A spraying drone's frame has two flat decks, 57 mm apart. One beam on each side of the battery bay ties them together. Lengths run from the beam's front end, heights from mid-height.

- Decks: M5 screws from above and below at 20, 85, 154, 194, 396 and 460 mm, and an arm stay's at 273.9 and 297.9, all 11 mm inboard of the outboard face.
- A post stands behind the beam at 480 mm. The battery passes 22.5 mm inboard of the outboard face; its latch noses reach 6 mm past the bay's edge.
- Skid screws: pressed-in M5 nuts (6.4 mm holes) at 383, 397, 445 and 459 mm, 7.5 mm up.
- Tank screws, M10, at mid-height, 252 and 330 mm along, through inside blocks 19 × 16 × 44 mm, each held by M4 screws 17 mm either side.
- Cables cross at mid-height, at 50 and 115 mm, and need 30 mm; two 9 mm leads run lengthwise.
- Load: 190 N midway between cross members 243 mm apart.
- 1,200 a year, left and right.

The beam must take screws in three faces, yet leave its inside free for leads, blocks and the battery's latches. A channel open toward the bay does both. I extrude it in 6061-T6, 22 × 57 mm, saw it to 480 mm, and drill and tap it in a jig.

The load hardly matters. 190 N × 243 / 4 = 11.5 N m, and at a pair of screw holes the section modulus is about 5,100 mm³, so the stress is 2.3 MPa. The threads set the flanges: 5.5 mm gives an M5 screw nearly seven turns without inserts. The web carries only nuts, clearance holes and cable windows, and 2.5 mm is enough. With 19.5 mm of depth inside it, the 19 mm blocks stay out of the bay.

The skid's nut holes are repeated 7.5 mm below mid-height. Given half a turn about its length, the same rail then serves the other side, with four of the eight holes left empty.

CAD program (build123d, mm):

```python
"""Rail. It runs along z, with its front end at z = -300 and its mid-height at y = 0."""

from collections import namedtuple
from build123d import *

ROTOR_XY = 675  # half the rotor square
ARM_Z = 368
FRONT_SWEEP, FRONT_LENGTH = -32.5, 589  # heading of the left arm, and hinge to rotor axis
REAR_SWEEP, REAR_LENGTH = 58, 915
REAR_FOLD_IN = 24
FRAME_H = 57
CHANNEL_W, CHANNEL_WEB, CHANNEL_FLANGE = 22, 2.5, 5.5
RAIL_Y = (-300, 180)
RAIL_SCREW_Y = (-280, -215, -146, -106, 96, 160)
RAIL_WINDOW_Y, RAIL_WINDOW_D = (-250, -185), 36  # cable ways
RETAINER_Y = (-48, 30)
BLOCK_SCREW = 17
PIN_OFFSET = 36
COLLAR_AT = 93
NOTCH_AT = 15
STAY_PITCH = 24
CLIP_REACH = 22
CLIP_PITCH = 14
CLINCH_HOLE = 6.4  # self-clinching nuts M5 inside the frame take the clips' screws
CLIP_REAR_Y = (90, 152)
CLIP_REAR_Z = 353.5
RETAINER_D = 10
PITCH = {3: 0.5, 4: 0.7, 5: 0.8, 6: 1, 8: 1.25, 10: 1.5, 12: 1.75}
CLEAR = {3: 3.4, 4: 4.5, 5: 5.5, 6: 6.6, 10: 11}
UP = (0, 0, 1)
SIDES = (1, -1)
Drilled = namedtuple("Drilled", "at along d depth kind blind sink pitch", defaults=("plain", False, None, None))


def core_size(hole):
    return round(hole.d - (hole.pitch or PITCH[hole.d]), 1) if hole.kind == "tapped" else hole.d


def drilled_depth(hole):
    return hole.depth + (2 * (hole.pitch or PITCH[hole.d]) if hole.kind == "tapped" and hole.blind else 0)


def drill(holes):
    """Cuts the holes into the part being built."""
    for hole in holes:
        r, core, deep = hole.d / 2, core_size(hole) / 2, drilled_depth(hole)
        mouth = [(hole.sink / 2, -0.5), (hole.sink / 2, 0), (r, hole.sink / 2 - r)] if hole.sink else [(r, -0.5)]
        tip = [(core, hole.depth), (core, deep)] if deep > hole.depth else []
        point = 0.6 * core if hole.blind and hole.kind != "flat" else 0
        add(turned([(0, -0.5), *mouth, (r, hole.depth), *tip, (0, deep + point)]).moved(Plane(hole.at, z_dir=hole.along).location), mode=Mode.SUBTRACT)


def turned(outline):
    """The solid that an outline of (radius, z) sweeps about z."""
    with BuildPart() as part:
        with BuildSketch(Plane.XZ):
            Polygon(*outline, align=None)
        revolve(axis=Axis.Z)
    return part.part


def mirrored(places):
    return [(side * x, y) for side in SIDES for x, y in places]


def flat(place, x=0, y=0):
    point = (place * Pos(x, y, 0)).position
    return point.X, point.Y


Arm = namedtuple("Arm", "name side front length motor hinge fork spin")


def lay_arm(name, side, front):
    sweep, length = (FRONT_SWEEP, FRONT_LENGTH) if front else (REAR_SWEEP, REAR_LENGTH)
    motor = Pos(side * ROTOR_XY, -ROTOR_XY if front else ROTOR_XY, ARM_Z) * Rot(0, 0, sweep if side > 0 else 180 - sweep)
    hinge = motor * Pos(-length, 0, 0) * Rot(0 if (side > 0) == front else 180, 0, 0)
    fork = hinge * Pos(0, PIN_OFFSET, 0) * Rot(0, 0, 0 if front else -REAR_FOLD_IN) * Pos(0, -PIN_OFFSET, 0)
    return Arm(name, side, front, length, motor, hinge, fork, -1 if (side > 0) == front else 1)


ARMS = [lay_arm("front left", 1, True), lay_arm("front right", -1, True), lay_arm("rear left", 1, False), lay_arm("rear right", -1, False)]
STAY_X, STAY_Y = flat(ARMS[2].hinge, COLLAR_AT, -NOTCH_AT)
STAY_SCREW_Y = tuple(STAY_Y + side * STAY_PITCH / 2 for side in SIDES)


def extruded(section, start, end):
    """Adds the section from z = start to end to the part being built."""
    extrude(section.moved(Pos(0, 0, start)), amount=end - start, dir=UP)


def channel_section():
    """The web's outer face on x = 0, open toward -x."""
    with BuildSketch() as section:
        Rectangle(CHANNEL_W, FRAME_H, align=(Align.MAX, Align.CENTER))
        with Locations((-CHANNEL_WEB, 0)):
            RectangleRounded(2 * CHANNEL_W, FRAME_H - 2 * CHANNEL_FLANGE, 2, align=(Align.MAX, Align.CENTER), mode=Mode.SUBTRACT)
    return section.sketch


def flange_holes(stations, x=-CHANNEL_W / 2):
    return [Drilled((x, side * FRAME_H / 2, z), (0, -side, 0), 5, CHANNEL_FLANGE + 1, "tapped") for side in SIDES for z in stations]


def web_holes(places, d, kind="plain"):
    return [Drilled((0, y, z), (-1, 0, 0), d, CHANNEL_WEB + 1, kind) for y, z in places]


CLIP_REAR_SCREWS = [(CLIP_REAR_Z + CLIP_REACH - ARM_Z, y + side * CLIP_PITCH / 2) for y in CLIP_REAR_Y for side in SIDES]
RAIL_HOLES = (flange_holes(RAIL_SCREW_Y + STAY_SCREW_Y) + web_holes(mirrored(CLIP_REAR_SCREWS), CLINCH_HOLE)
              + web_holes([(0, y) for y in RAIL_WINDOW_Y], RAIL_WINDOW_D) + web_holes([(0, y) for y in RETAINER_Y], CLEAR[RETAINER_D])
              + web_holes([(0, y + side * BLOCK_SCREW) for y in RETAINER_Y for side in SIDES], CLEAR[4]))
span = RAIL_Y
holes = RAIL_HOLES

with BuildPart() as part:
    extruded(channel_section(), *span)
    drill(holes)

result = part.part
```
